Holds a robot's battery in a hatch in its floor and brings it out downward with leads and fuse attached. Outdoors, dry; 20 a year. Datum: battery's middle in plan, x forward, y left; z 0 at the floor's underside.
- Battery 94 x 151 x 65 mm, 0.8 kg, its underside at z 4 on squeezed foam pads; shocks 3 g.
- Live tabs on its rear face from y −63, at z 14 and 59. Their push-on sleeves reach y −42, 8 mm from the case and z 64. They must not touch the hatch's edge.
- Hatch: x −79 to 53, y ±77.5, widened to ±80 for x ±18.
- M4 threads in the floor at (±48, ±86).
- Fuse holder, 15 deep with cap, on one M3 screw, reached from behind.
- Controller box above, from z 73.
- At most 10 mm below the floor.

The battery goes in from below, so the cradle is a tray 4 mm thick that laps under the floor and takes four M4 screws. From its weight alone at 3 g the tray sees 24 N x 172 / 4 over 373 mm³, about 3 MPa.

Walls 22 mm high locate the case with 0.8 mm play. The side walls are only 32 mm long, to pass where the hatch is widened.

The live tabs decide the back. A guard 67 mm high stands 11 mm behind the case and closes round both sleeves, so the hatch's edge can't touch them on the way in or out. A notch in its top lets the leads through. Its rear face carries an M3 insert for the fuse holder, which ends about 3.5 mm short of the hatch's edge, so the fuse travels with the pack.

Tray, guard and insert boss are one piece of sintered PA12, which also insulates.

The model, in CadQuery:

```python
"""Battery cradle. A tray under the floor, whose walls reach up through the hatch round the battery. The tall guard keeps the terminals off the hatch's edge, and carries the fuse."""

import cadquery as cq

CLEAR = {3: 3.4, 4: 4.5, 5: 5.5, 8: 9}  # clearance holes by thread
WALL = 2.4  # printed walls
LEAD_IN = 0.5  # chamfer on the top edges of the walls and the guard
CORNER_R = 3
BOSS_D = 8
INSERT_D, INSERT_L = {3: 4, 4: 5}, {3: 5, 4: 6}  # heat-set inserts by thread
BATTERY_X, BATTERY = -88, (94, 151, 65)  # the usual 12 V 7 Ah case, lying on its side with its terminals to the rear
CRADLE_T, CRADLE_H, CRADLE_PLAY, CRADLE_WALLS, CRADLE_PITCH = 4, 22, 0.8, (32, 130), (96, 172)  # screwed on from below
GUARD_GAP, GUARD_YS, GUARD_H = 11, (-70, 30), 67  # the cradle's wall round the terminals: from the case, its ends, its height
GUARD_NOTCH, GUARD_NOTCH_Y = (14, 18), -24  # the leads leave it here
HOLDER_Y, HOLDER_Z = 14, 30  # the fuse holder's screw on the guard
HATCH_X = -101
HATCH = (132, 155)
TRAY_LAP = 4  # the cradle laps over the hatch's ends


def grid(pitch, x=0, y=0):
    """The four corners of a hole pattern about (x, y)."""
    return [(x + i * pitch[0] / 2, y + j * pitch[1] / 2) for i in (-1, 1) for j in (-1, 1)]


GUARD_X = -BATTERY[0] / 2 - GUARD_GAP - WALL  # the guard's back, from the battery's middle
HOLDER_SEAT = cq.Plane(origin=(GUARD_X, HOLDER_Y, HOLDER_Z), xDir=(0, -1, 0), normal=(-1, 0, 0))

length, width = (size + 2 * CRADLE_PLAY + WALL for size in BATTERY[:2])
stop = (WALL - length) / 2

tray = (
    cq.Workplane("XY")
    .center(HATCH_X - BATTERY_X, 0)
    .rect(HATCH[0] + 2 * TRAY_LAP, HATCH[1])
    .extrude(-CRADLE_T)
    .edges("|Z")
    .fillet(BOSS_D)
    .union(cq.Workplane("XY").rect(CRADLE_WALLS[0], width + WALL).extrude(-CRADLE_T))
    .union(
        cq.Workplane("XY")
        .rarray(CRADLE_PITCH[0], 1, 2, 1)
        .slot2D(CRADLE_PITCH[1] + 2 * BOSS_D, 2 * BOSS_D, 90)
        .extrude(-CRADLE_T)
    )
    .cut(cq.Workplane("XY").pushPoints(grid(CRADLE_PITCH)).circle(CLEAR[4] / 2).extrude(-CRADLE_T))
)

walls = (
    cq.Workplane("XY")
    .pushPoints([(length / 2, 0)])
    .rect(WALL, CRADLE_WALLS[1])
    .pushPoints([(stop - WALL / 2, (GUARD_YS[1] + CRADLE_WALLS[1] / 2) / 2)])
    .rect(WALL, CRADLE_WALLS[1] / 2 - GUARD_YS[1])
    .pushPoints([(0, -width / 2), (0, width / 2)])
    .rect(CRADLE_WALLS[0], WALL)
    .extrude(CRADLE_H)
    .faces(">Z")
    .edges()
    .chamfer(LEAD_IN)
)

guard_x, guard_y = stop - GUARD_X, GUARD_YS[1] - GUARD_YS[0]
guard = (
    cq.Workplane("XY", origin=(GUARD_X, GUARD_YS[0], 0))
    .box(guard_x, guard_y, GUARD_H, centered=False)
    .cut(
        cq.Workplane("XY", origin=(GUARD_X + WALL, GUARD_YS[0] + WALL, 0))
        .box(guard_x - WALL, guard_y - 2 * WALL, GUARD_H, centered=False)
    )
    .faces(">Z")
    .edges()
    .chamfer(LEAD_IN)
)
notch = (
    cq.Workplane("YZ", origin=(GUARD_X, GUARD_NOTCH_Y, GUARD_H))
    .rect(GUARD_NOTCH[0], 2 * GUARD_NOTCH[1])
    .extrude(WALL)
    .edges("|X")
    .fillet(CORNER_R)
)

result = (
    tray.union(walls)
    .union(guard)
    .cut(notch)
    .union(cq.Workplane(HOLDER_SEAT).circle(BOSS_D / 2).extrude(-(INSERT_L[3] + 3)))
    .cut(cq.Workplane(HOLDER_SEAT).circle(INSERT_D[3] / 2).extrude(-(INSERT_L[3] + 1.5)))
)
```
